Please design the first driven gear of a 500 W gear motor. It takes the drive from a pinion on the motor's shaft and turns at about 1,200 rpm.

The pinion's axis is 27 mm away. It has 11 teeth of normal module 0.9, a right-hand helix of 25.8°, a profile shift of +0.35, and is 14 mm long. The ratio should be near 3.9.

The wheel sits on a ground 12.025 mm seat with a 4 mm wide key, 10 mm long, that stands 1.5 mm out. It stops against a shoulder 19.6 mm across; the motor's pinion begins 1 mm short of that shoulder's face and ends 13 mm past it. A 16 mm thrust washer runs on its other face, 12 mm from that shoulder. Another gear turns 1.2 mm beyond the shoulder's face.

The worst torque is 7.9 N m, which the helix turns into 180 N of end thrust. It runs in grease; build 3,000 a year.

Centre distance and pinion settle the count: 54 mm less the pinion's 11 leaves a 43 mm pitch circle, so 43 teeth and 3.91 to 1. The helix is left-hand, and the shift is −0.35 to balance the pinion's.

The 12 mm face lies inside the pinion's 14 mm, so small errors in height don't shorten the contact. At this helix the face spans almost two tooth pitches, so load passes gradually from tooth to tooth. The peak tooth force is 7.9/0.0215 = 370 N, light for 16MnCr5.

The wheel is a plain solid disc. Its flat faces meet the shoulder and the thrust washer directly, and nothing projects toward the neighbouring gear.

The press fit and key share the torque; the key alone would see 1,320 N on 6 × 1.5 mm, about 147 MPa.

It is turned from bar, broached, hobbed and case-hardened. The bore is ground last, to remove the distortion of hardening.

The model, in build123d:

```python
"""First wheel."""

from collections import namedtuple
from math import acos, atan, cos, degrees, pi, radians, tan
from build123d import *

Gear = namedtuple("Gear", "teeth module shift helix")
PRESSURE_ANGLE = 20
SHIFT = 0.35  # pinions plus, wheels minus
THINNING = 0.05  # off each gear's teeth, so 0.1 of backlash a mesh
HELIX = degrees(acos(0.9))  # normal module 0.9 is then 1 across
FIRST_WHEEL = Gear(43, 0.9, -SHIFT, -HELIX)


def pitch_d(gear):
    return gear.teeth * gear.module / cos(radians(gear.helix))


def tip_d(gear):
    return pitch_d(gear) + 2 * gear.module * (1 + gear.shift)


def twist(gear, length):
    """Degrees that a tooth winds on over this length."""
    return degrees(2 * length * tan(radians(gear.helix)) / pitch_d(gear))


Key = namedtuple("Key", "width length shaft_depth hub_depth")  # DIN 6885 A
CLUSTER_KEY = Key(4, 10, 2.5, 1.8)
LEAD_IN = 0.4
FIRST_FACE = 12
HUB_D = 20
CLUSTER_SEAT_D = 12


def turned(profile, radii=()):
    """A body of revolution about Z from (diameter, z) corners; radii: {corner's number: fillet}."""
    corners = [(d / 2, z) for d, z in profile]
    with BuildPart() as body:
        with BuildSketch(Plane.XZ) as section:
            with BuildLine():
                Polyline(corners, close=True)
            make_face()
            for k in radii:
                fillet(section.vertices().sort_by_distance(corners[k])[0], radii[k])
        revolve(axis=Axis.Z)
    return body.part


def tooth_gaps(gear, start, face):
    """What the hob takes out of a blank from the level start upward; a tooth stands on +X there."""
    across = atan(tan(radians(PRESSURE_ANGLE)) / cos(radians(gear.helix)))
    pitch, run_out = pitch_d(gear) / 2, 0.3
    base, root, tip = pitch * cos(across), pitch - gear.module * (1.25 - gear.shift), tip_d(gear) / 2 + 0.1
    foot = max(base + 0.01, root + 0.4 * gear.module)
    half = (pi / 2 + 2 * gear.shift * tan(radians(PRESSURE_ANGLE))) / gear.teeth - THINNING / (2 * pitch) + tan(across) - across

    def flank(r, side):
        roll = acos(base / r)
        return Vector(r, 0).rotate(Axis.Z, side * degrees(half - tan(roll) + roll))

    radii, step = [foot + (tip - foot) * (k / 5) ** 1.5 for k in range(6)], 360 / gear.teeth
    gap = step / 2 - degrees(atan(flank(foot, 1).Y / flank(foot, 1).X))
    floor = [Vector(root + rise * gear.module, 0).rotate(Axis.Z, step / 2 + share * gap) for rise, share in ((0.1, -0.74), (0, 0), (0.1, 0.74))]
    with BuildLine() as tooth:
        Spline([flank(r, -1) for r in radii])
        Line(flank(tip, -1), flank(tip, 1))
        Spline([flank(r, 1) for r in radii[::-1]])
        Spline(flank(foot, 1), *floor, flank(foot, -1).rotate(Axis.Z, step))
    teeth = Wire([edge.rotate(Axis.Z, k * step) for k in range(gear.teeth) for edge in tooth.edges()])
    gaps = Pos(Z=start - run_out) * Rot(Z=-twist(gear, run_out)) * Face(Wire.make_circle(tip + 1), [teeth])
    length = face + 2 * run_out
    if gear.helix:
        return Solid.extrude_linear_with_rotation(gaps, (0, 0, start - run_out), (0, 0, length), twist(gear, length))
    return Solid.extrude(gaps, (0, 0, length))


def wheel_profile(gear, bore_d, face, hub=0.0):
    tip, mouth, top = tip_d(gear), bore_d + 2 * LEAD_IN, hub + face
    foot = [(mouth, 0), (HUB_D, 0), (HUB_D + 2 * hub, hub)] if hub else [(mouth, 0)]
    return [*foot, (tip - 2 * LEAD_IN, hub), (tip, hub + LEAD_IN), (tip, top - LEAD_IN), (tip - 2 * LEAD_IN, top),
            (mouth, top), (bore_d, top - LEAD_IN), (bore_d, LEAD_IN)]


gear = FIRST_WHEEL
bore_d = CLUSTER_SEAT_D
face = FIRST_FACE
key = CLUSTER_KEY
hub = 0.0

with BuildPart() as body:
    add(turned(wheel_profile(gear, bore_d, face, hub)))
    add(tooth_gaps(gear, hub, face), mode=Mode.SUBTRACT)
    Box(bore_d / 2 + key.hub_depth, key.width, hub + face, align=(Align.MIN, Align.CENTER, Align.MIN), mode=Mode.SUBTRACT)

result = body.part
```
